Our belt guard is a box of 2 mm sheet weighing about 3 kg, open toward the steel side plate it sits on. It needs four identical feet inside, so that screws can hold it to that plate.

At each foot the guard's wall is straight and square to the plate. An M8 thread in the plate lies 12 from the wall's inner face; the socket screw has a 13 mm head and is driven from the guard's far side. A bearing flange of 125 diameter is bolted to the same plate. Its centre lies 45 along the wall from the screw and 80 from the wall's inner face. Keep clear of it. A branch catching the guard can pull with 1 kN away from the plate, which I'd put on two feet. Vibration is constant. That makes 800 a year.

I weld a small flat tab to the wall's inner face, lying on the side plate. It is laser cut from 4 mm S235 and powder coated with the guard.

It is 24 wide and 20.5 deep, with a 9 mm hole 12 from the wall. The screw's head then ends 5.5 from the wall, enough for the weld beside it. With 500 N on one tab, the bending at the edge of the head is 500 x 5.5 = 2,750 N mm. On 24 x 4² / 6 = 64 mm3 that is 43 MPa.

Beyond the hole the tab goes on for only 8.5 from its centre, and its free corners are rounded by 8. The corner nearest the bearing would come within 68 of the bearing's centre even if left square, so it clears the flange's 62.5 radius by more than 5.

The model, in FreeCAD:

```python
"""Guard tab."""

import FreeCAD as App
import Part
from FreeCAD import Vector

CLEAR = {4: 4.5, 5: 5.5, 6: 6.6, 8: 9, 10: 11, 12: 13}  # clearance holes, ISO 273
PLATE = 4
SHEET = 2
ARM_L = 380
GUARD_R = 82
GUARD_SCREWS = [(s, n) for s in (45, ARM_L - 45) for n in (68, -68)]

top = GUARD_R - SHEET - GUARD_SCREWS[0][1]
part = Part.makeBox(24, top + 8.5, PLATE, Vector(-12, -8.5, 0))

# round the two lower corners of the outline
corners = [
    e for e in part.Edges
    if abs(e.CenterOfMass.z - PLATE / 2) < 1e-6 and abs(e.CenterOfMass.y + 8.5) < 1e-6
]
part = part.makeFillet(8, corners)

part = part.cut(Part.makeCylinder(CLEAR[8] / 2, PLATE + 2, Vector(0, 0, -1)))

result = part
Part.show(result)
```
